Two halves of a prosthetic shank are joined by a pair of short parallel links, so that they can move a tenth of a millimetre in one direction, where a sensor weighs the wearer. Each link takes two 5 mm hardened pins, 16.64 mm apart and parallel, and lies between bush flanges 18.1 mm apart; the pins turn in those bushes, not in the link. Allow 2 kN along the line of the pins, pushing or pulling, reversed at every step. Any play at the pins would spoil the reading. Ten links are made a year.

Since the pins turn in the bushes, the link can grip them. Its eyes are reamed to 4.98 mm and pressed on, which removes one source of play.

The body is a plain oblong with 5.5 mm radii round both eyes. It is 18 mm wide and leaves 0.05 mm a side between the bush flanges. Each eye keeps 3 mm of metal round the pin, and at 2 kN its section carries 2,000 / (18 × 6.02) = 18 MPa. The pin's grip loads it far more. A hardened 5 mm pin (m6) measures up to 5.012 mm, 0.032 mm more than its eye; it presses on the bore with about 220 MPa and stretches it with 220 × (11² + 5²) / (11² − 5²) = 335 MPa. With the load's 18 MPa the stretch is 353 MPa, and together with the pressure it counts as 500 MPa, which is about the yield. Only the skin of the bore gets there: the outside of the eye is stretched by 335 − 220 + 18 = 133 MPa. So the eye holds, but its bore has nothing to spare, and the fit must not be made tighter. Width and stiffness are what keep the halves square.

Aluminium is just enough for this. The link is milled from 7075-T6 and anodised, and only then are both eyes reamed through: a coat 0.01 mm thick would narrow them by another 0.01 mm, and the pins would take the bore past its yield. A 0.4 mm lead at one end of each eye starts the pins straight.

The part in CadQuery (millimetres):

```python
"""Link."""

import math
import cadquery as cq

PRESS = 0.02
LEAD = 0.4
LINK_REACH = (-14, 9)
PIN = 5
LINK_EYE = 5.5
LINK_WIDTH = 18

LINK_SPAN = math.hypot(*LINK_REACH)
LINK_HOLES = [(0, 0), (LINK_SPAN, 0)]

link = (
    cq.Workplane("XY", origin=(LINK_SPAN / 2, 0, -LINK_WIDTH / 2))
    .slot2D(LINK_SPAN + 2 * LINK_EYE, 2 * LINK_EYE)
    .extrude(LINK_WIDTH)
    # Bores with a lead-in chamfer.
    .faces(">Z")
    .workplane(origin=(0, 0, 0))
    .pushPoints(LINK_HOLES)
    .cskHole(PIN - PRESS, PIN - PRESS + 2 * LEAD, 90)
)

result = link
```
